- Purpose: keep a motor's winding off the steel of one stator slot.
- Slot, measured from the shaft axis: a mouth 3 mm wide up to a radius of 41 mm, then 11.6 mm wide, growing to 19.2 mm at a radius of 55.2 mm. Corners have a 0.8 mm radius. The core is 80 mm long.
- A 2.5 mm winding needle travels through the mouth and along the slot's middle.
- A flat strip, 6.6 mm wide, later closes the mouth from inside and needs something to rest on.
- A moulded insulator sits on each end of the core and must be located sideways by this part.
- Supply: 220 V. Copper about 127 C on average at rated load, near 137 C at its hottest. Resin fills the slot afterwards.
- 240,000 a year, at low cost.

The slot has one constant section, so the liner is a length cut from channel folded in a class F (155 C) laminate, polyester film between aramid papers. It is 0.5 mm thick and follows the floor, both teeth and the undersides of the tooth tips.

Its two lips stop 3.2 mm apart. The needle therefore meets no insulation in the 3 mm mouth, and the closing strip has a ledge on each side: (6.6 - 3.2) / 2 = 1.7 mm. The length is 84 mm, so 2 mm stands out at each end. That lengthens the creepage path from copper to steel and gives the end insulators edges to fit between.

Plain PET is cheap and holds its shape while the needle works. Its usual limit of about 130 C covers the average copper temperature but not the 137 C hot spot. PET would thus be 7 C short at continuous rated load, and the liner would age there first. The laminate's 155 C is 18 C above the hot spot, and its folds spring open against the slot's walls, which keeps the liner in place while the needle works. It costs more than PET, and its life at continuous rated load must still be tested.

CAD program (FreeCAD, mm):

```python
"""Slot liner. A channel that lines the slot; its lips cover the tooth tips and take the wedge, and its ends stand out of the stack for creepage and locate the end insulators."""

import math
import FreeCAD as App
import Part
from FreeCAD import Vector

SHEET_T = 0.5
SHEETS = 160
STACK_L = SHEET_T * SHEETS
SLOTS = 12
TOOTH_W = 10
SLOT_TOP = 41
SLOT_FLOOR = 55.2
SLOT_R = 0.8
LINER_T = 0.5  # class F laminate: polyester film between aramid papers
LINER_MOUTH = 3.2
LINER_OUT = 2
LINER_L = STACK_L + 2 * LINER_OUT


def lean(height, angle):
    return height * math.tan(math.radians(angle))


def outline(points, z=0):
    """A closed outline through points (u, v); a third number rounds that corner."""
    corners = [Vector(p[0], p[1], z) for p in points]
    bends = []
    for i, p in enumerate(points):
        corner = corners[i]
        if len(p) > 2:
            radius = p[2]
            back = (corners[i - 1] - corner).normalize()
            ahead = (corners[(i + 1) % len(corners)] - corner).normalize()
            angle = back.getAngle(ahead) / 2
            reach = radius / math.tan(angle)
            middle = (back + ahead).normalize() * (radius / math.sin(angle) - radius)
            bends.append((corner + back * reach, corner + middle, corner + ahead * reach))
        else:
            bends.append((corner,))
    edges = []
    for i, bend in enumerate(bends):
        edges.append(Part.LineSegment(bends[i - 1][-1], bend[0]).toShape())
        if len(bend) > 1:
            edges.append(Part.Arc(*bend).toShape())
    return Part.Face(Part.Wire(edges))


HALF_SLOT = 180 / SLOTS


def flank(u, inset=0):
    """Half a slot's width at radius u, less a layer on the tooth."""
    return lean(u, HALF_SLOT) - (TOOTH_W / 2 + inset) / math.cos(math.radians(HALF_SLOT))


top, under, floor = SLOT_TOP, SLOT_TOP + LINER_T, SLOT_FLOOR - LINER_T
half = [(floor, flank(floor, LINER_T), SLOT_R - LINER_T), (under, flank(under, LINER_T), SLOT_R - LINER_T), (under, LINER_MOUTH / 2), (top, LINER_MOUTH / 2),
        (top, flank(top), SLOT_R), (SLOT_FLOOR, flank(SLOT_FLOOR), SLOT_R)]
liner = outline([(u, -v, *r) for u, v, *r in half] + half[::-1], -LINER_OUT).extrude(Vector(0, 0, LINER_L))

result = liner
Part.show(result)
```
